The body is the backbone of a six-string lap steel guitar, played flat on a lap or table indoors. We need 3,000 a year.

Datum: nut front x = 0, centre line y = 0, +x toward the head, depths from the face; millimetres. Strings pull 750 N in total, 12 above the face.

- Nut: 4.5 x 46, sunk 3.
- Board: flat, from x = 0 to -465.
- Saddle: x = -571.5. String anchors, 7.6 diameter x 9, enter from the back at x = -582, pitch 10.3.
- Pickup: 28 x 68 at x = -535, 9.5 deep plus 2 travel; cable and screw heads hang below its middle. Height screws and springs at y = ±30.
- Potentiometers: 24 diameter at (-536, -66) and (-461, -66).
- Jack: 20.4 across its contacts and about 25 deep with its plug in, under a 27-wide plate, in the -y edge at x = -546.
- Tuner posts: x = 47, 77.5, 108; y = ±19, ±20.5, ±22; head 15 thick, post holes 9 in diameter. Keys sweep 16.5 below the head's back and must clear the table.

Screw pilots follow the fittings.

The string pull sets the structure, so this is one piece of mahogany with its grain along the strings and no joint. It is 40 mm thick. With 4 mm rounded edges, that leaves a 32 mm flat for the jack's 27 mm plate.

The head is scooped from behind to the 15 mm the tuners need. That lifts its back 25 mm, so the keys clear the table by 8.5 mm. At the first pair of post holes the wood sees about 8 MPa, well within mahogany's strength.

The pickup pocket is 30 x 70 mm, 1 mm clear all round, and its floor stops the pickup after 2 mm of travel. A deeper well in the middle takes the cable and screw heads. The control cavities leave a 12 mm floor.

A router works from both faces, so every pocket has round corners. The jack bore, wire passage and slanted earth hole are drilled in a jig. A ledge 10 mm lower runs along the bass side.

The model, in CadQuery:

```python
"""Body."""

import cadquery as cq

SCALE = 571.5
SADDLE_PITCH = 10.3
ROW = (2.5, 1.5, 0.5, -0.5, -1.5, -2.5)
TOP, LEDGE_Z, HEAD_Z, EDGE_R = 40, 30, 25, 4  # heights of face, ledge and back of the head
SIDE_Y = -101


def between(a, b, x, radius):
    """A corner at x on the line from corner a to corner b."""
    return x, a[1] + (b[1] - a[1]) * (x - a[0]) / (b[0] - a[0]), radius


TAIL, WING, NECK, STEP = (-676, 91.5, 28), (-174, 68, 35), (-24, 42, 40), (-461, 65, 12)
WING_ROOT = between(NECK, STEP, -143, 30)
COMMON = [TAIL, (-647.5, 3, 150), (-646.5, SIDE_Y, 30), (-406, SIDE_Y, 40), (-355, -75, 70), (-303, -69.5, 45),
          (-256, -35.5, 60), (0, -29, 150), (183, -41, 15), (134, 37.8, 22), (0, 29, 30), NECK]
OUTLINE = COMMON + [WING_ROOT, WING]
DECK = COMMON + [STEP, between(TAIL, WING, -496, 30)]
LEDGE_ROUND = [(-700, -120, 0), (200, -120, 0), (200, 70, 0), (-130, 56, 20), between(WING, WING_ROOT, -154, 6), WING,
               between(TAIL, WING, -482, 6), (-520, 104, 0), (-700, 104, 0)]  # the ledge's rounding runs out at both ends
SCOOP = [(-60, -5, 0), (200, -5, 0), (200, HEAD_Z, 0), (8, HEAD_Z, 50), (-22, 0, 25), (-60, 0, 0)]  # (x, z)
BOARD_SCREW, PLATE_SCREW, BRIDGE_SCREW = (2, 10, 2.2, 1.4, 9), (2.5, 12, 2.8, 1.8, 12), (4, 20, 4.4, 2.8, 19)
PAN_SCREW = (2.2, 13, 2.8, 1.6, 11.5)
FRETS = [-SCALE * (1 - 2 ** (-n / 12)) for n in range(30)]
NUT_W, BOARD_END_W = 46, 63
BOARD = [(0, NUT_W / 2, 0), (FRETS[-1], BOARD_END_W / 2, 0), (FRETS[-1], -BOARD_END_W / 2, 0), (0, -NUT_W / 2, 0)]
FIELD = {n: (FRETS[n - 1] + FRETS[n]) / 2 for n in range(1, 30)}
BOARD_HOLES = [(FIELD[n], s * (between(*BOARD[:2], FIELD[n], 0)[1] - 6)) for n in (1, 12, 24) for s in (1, -1)]
NUT_T = 4.5
NUT_R = 1.5
NUT_SUNK = 3
NUT_PLAY = 0.4
BRIDGE_HOLES = [(0, 39), (0, -39), (-19, 0)]
STRING_HOLE_D = 3
STRING_HOLES = [(-10.5, k * SADDLE_PITCH) for k in ROW]
FERRULE_SEAT = 7.5
FERRULE_L = 9
FERRULE_SUNK = 0.5
EARTH_D, EARTH_AT, EARTH_WAY, EARTH_L = 3, (3.5 - SCALE, -12, TOP + 2), (1, 0, -1), 28  # slanted hole for the earth wire
COVER_X = -578
COVER_HOLES = [(-7, 57.5), (-7, -57.5)]
PICKUP_X, PICKUP_Z = -535, 32.5
FRAME_HOLES = [(0, 40.5), (0, -40.5)]
CAP_W = 28
CAP_L = 68
CAP_R = 4.5
BASE_T = 2
HEIGHT_HOLES = [(0, 30), (0, -30)]
HEIGHT_SCREW = (2.5, 25, 2.8)
HEIGHT_SEAT, HEIGHT_SEAT_Z, PICKUP_DROP = 6.5, 8.5, 2
POCKET_PLAY, WELL_L, WELL_Z = 1, 47, 18  # the well takes screw heads and cable
POCKET_Z = PICKUP_Z - BASE_T - PICKUP_DROP  # the pickup lands here before its springs close or its screws reach the bobbin
SPRING_L = 16
SPRING_SEAT = 6
SPRING_Z = PICKUP_Z - BASE_T - SPRING_L
CONTROL_Y = -66
POTS = [(-536, -66), (-461, -66)]
CONTROL_HOLES = [(-606, CONTROL_Y), (-584.5, -81.5), (-516.5, -81.5), (-451, -81.5), (-427.5, CONTROL_Y),
                 (-451, -50.5), (-499.5, -40.5)]
CAVITY_Z, CAVITIES = 12, [(-539.5, 33, 26, 7), (-498, 70, 21, 7), (POTS[1][0], 27, 27, 13)]  # x, length, width, radius
JACK_X = -546
JACK_HOLES = [(16.5, 0), (-16.5, 0)]
JACK_Z = 20
PASSAGE_D = 6
PASSAGE = (-545, 22)
JACK_BORE = 22.5
POSTS = [(47 + 30.5 * k, 19 + 1.5 * k) for k in range(3)]  # the second string passes clear of the first post's turns
TUNERS = [(x, y, 1) for x, y in POSTS] + [(x, -y, -1) for x, y in POSTS[::-1]]  # in the order of the strings
BUSHING_SEAT = 9
HOUSING_HOLES = [(-8.5, 3.5), (14.5, -2.8)]


def outline(corners):
    """A sketch from corners (x, y, radius)."""
    face = cq.Face.makeFromWires(cq.Wire.makePolygon([cq.Vector(x, y, 0) for x, y, _ in corners], close=True))
    for x, y, radius in corners:
        if radius:
            corner = cq.Vector(x, y, 0)
            vertex = min(face.Vertices(), key=lambda v: (v.Center() - corner).Length)
            face = face.fillet2D(radius, [vertex])
    return cq.Sketch().face(face.outerWire())


def turned(corners):
    """A solid of revolution about z from corners (r, z)."""
    return cq.Workplane("XZ").polyline(corners).close().revolve(360, (0, 0, 0), (0, 1, 0))


def shifted(points, x, y=0):
    return [(px + x, py + y) for px, py in points]


PICKUP_POCKETS = [(PICKUP_X, 0, CAP_W + 2 * POCKET_PLAY, length, CAP_R + POCKET_PLAY, floor)
                  for length, floor in ((CAP_L + 2 * POCKET_PLAY, POCKET_Z), (WELL_L, WELL_Z))]
NUT_GROOVE = NUT_T / 2, 0, NUT_T + NUT_PLAY, NUT_W + NUT_PLAY, NUT_R + NUT_PLAY / 2, TOP - NUT_SUNK
CONTROL_POCKETS = [(x, CONTROL_Y, *size, CAVITY_Z) for x, *size in CAVITIES]
FACE_HOLES = [  # places, diameter, z of the mouth, depth
    (BOARD_HOLES, BOARD_SCREW[3], TOP, BOARD_SCREW[4]),
    (shifted(COVER_HOLES, COVER_X) + shifted(FRAME_HOLES, PICKUP_X), PAN_SCREW[3], TOP, PAN_SCREW[4]),
    (CONTROL_HOLES, PLATE_SCREW[3], TOP, PLATE_SCREW[4]),
    (shifted(BRIDGE_HOLES, -SCALE), BRIDGE_SCREW[3], TOP, BRIDGE_SCREW[4]),
    (shifted(STRING_HOLES, -SCALE), STRING_HOLE_D, TOP, TOP / 2 + 1),
    (shifted(HEIGHT_HOLES, PICKUP_X), SPRING_SEAT, POCKET_Z, POCKET_Z - SPRING_Z),
    ([t[:2] for t in TUNERS], BUSHING_SEAT, TOP, TOP - HEAD_Z + 1)]
BACK_HOLES = [
    ([(x + u, y + side * v) for x, y, side in TUNERS for u, v in HOUSING_HOLES], PAN_SCREW[3], HEAD_Z, PAN_SCREW[4]),
    (shifted(STRING_HOLES, -SCALE), STRING_HOLE_D, 0, TOP / 2),
    (shifted(STRING_HOLES, -SCALE), FERRULE_SEAT, 0, FERRULE_SUNK + FERRULE_L),
    (shifted(HEIGHT_HOLES, PICKUP_X), HEIGHT_SEAT, 0, HEIGHT_SEAT_Z),
    (shifted(HEIGHT_HOLES, PICKUP_X), HEIGHT_SCREW[2], HEIGHT_SEAT_Z, SPRING_Z - HEIGHT_SEAT_Z + 1)]
SIDE_HOLES = [  # mouth, way, diameter, depth
    ((JACK_X, SIDE_Y, JACK_Z), (0, 1, 0), JACK_BORE, 26),
    ((PASSAGE[0], CONTROL_Y + CAVITIES[0][2] / 2, PASSAGE[1]), (0, 1, 0), PASSAGE_D, 32),
    *[((JACK_X + u, SIDE_Y, JACK_Z), (0, 1, 0), *PAN_SCREW[3:]) for u, _ in JACK_HOLES],
    (EARTH_AT, EARTH_WAY, EARTH_D, EARTH_L)]

ledge = cq.Workplane().placeSketch(outline(LEDGE_ROUND)).extrude(LEDGE_Z).faces(">Z").edges().fillet(EDGE_R)
scoop = cq.Workplane("XZ").placeSketch(outline(SCOOP)).extrude(-SIDE_Y, both=True)
deck = cq.Workplane(origin=(0, 0, LEDGE_Z)).placeSketch(outline(DECK)).extrude(TOP - LEDGE_Z)

body = cq.Workplane().placeSketch(outline(OUTLINE)).extrude(LEDGE_Z).cut(scoop)
body = (
    body.faces()
    .filter(lambda f: f.normalAt().z < -0.1)
    .edges()
    .filter(lambda e: abs(e.tangentAt(0.5).y) < 0.9999 or e.Center().x < SCOOP[0][0])
    .fillet(EDGE_R)
)
body = body.intersect(ledge).union(deck).faces(">Z").edges().fillet(EDGE_R)

for x, y, length, width, radius, floor in (*PICKUP_POCKETS, NUT_GROOVE, *CONTROL_POCKETS):
    pocket = cq.Workplane(origin=(x, y, floor)).box(length, width, TOP, centered=(True, True, False))
    body = body.cut(pocket.edges("|Z").fillet(radius))
for holes, way in ((FACE_HOLES, -1), (BACK_HOLES, 1)):
    for places, d, z, depth in holes:
        body = body.cut(cq.Workplane(origin=(0, 0, z)).pushPoints(places).circle(d / 2).extrude(way * depth))
for mouth, way, d, depth in SIDE_HOLES:
    drill = turned([(0, 0), (d / 2, 0), (d / 2, depth), (0, depth + 0.3 * d)])
    body = body.cut(cq.Workplane(obj=drill.val().moved(cq.Plane(origin=mouth, normal=way).location)))

result = body
```
